- Job: hold down the rear edge of a small electronics lid on a dog's wheelchair, and let the owner open it with bare fingers.
- The lid is 2 mm thick with 3.4 mm clearance holes, each 4.5 mm from the lid's rear edge.
- Below each hole is an M3 threaded insert, 5 mm long and flush with the rim, in a hole 7 mm deep.
- The only load is a squeezed foam pad under the lid.
- Splashes, hair, and a dog that brushes past: nothing should overhang the edge.
- Three to a chair, 60 a year.

The hole's distance from the edge limits the head. A common M3 thumb screw with a 12 mm head would overhang by 1.5 mm, so this one is made with a 7 mm head, which stays 1 mm inside.

So small a head needs room for fingertips. A neck 4.5 mm across and 5 mm long lifts it clear of the lid, and the neck's shoulder, wider than the 3.4 mm hole, does the clamping.

The M3 shank is 8 mm long. It passes the 2 mm lid and the whole insert and still ends 1 mm above the bottom of the hole. A 0.35 mm chamfer starts it by hand.

Everything but the head's knurl is round on one axis, so it is turned from bar, and knurled in the same lathe. Stainless 303 cuts freely and stands the splashes. The head's top edge is chamfered by 0.5 mm.

Wet fingers slip on a smooth 7 mm, so the 1.5 mm of rim below the chamfer has a straight knurl of 0.5 mm pitch: 44 grooves, 0.2 mm deep, which run out in the chamfer. It is 7 mm across its crests, so that the head still stays 1 mm inside the edge.

The part in CadQuery (millimetres):

```python
"""Lid screw. Knurled thumb screw: the lid comes off without a tool, for fuse and battery."""

import cadquery as cq

THUMB_D, THUMB_T, NECK_D, NECK_L, THUMB_THREAD = 7, 2, 4.5, 5, 8
KNURLS, KNURL_DEPTH = 44, 0.2  # grooves round the head, at 0.5 mm pitch

thread = cq.Workplane("XY").circle(3 / 2).extrude(-THUMB_THREAD).faces("<Z").edges().chamfer(0.35)
neck = cq.Workplane("XY").circle(NECK_D / 2).extrude(NECK_L)
head = (
    cq.Workplane("XY")
    .workplane(offset=NECK_L)
    .circle(THUMB_D / 2)
    .extrude(THUMB_T)
    .faces(">Z")
    .edges()
    .chamfer(0.5)
)
knurl = (  # straight knurl, of 90 degree grooves
    cq.Workplane("XY")
    .workplane(offset=NECK_L)
    .polarArray(THUMB_D / 2, 0, 360, KNURLS)
    .polygon(4, 2 * KNURL_DEPTH)
    .extrude(THUMB_T)
)

result = thread.union(neck).union(head.cut(knurl))
```
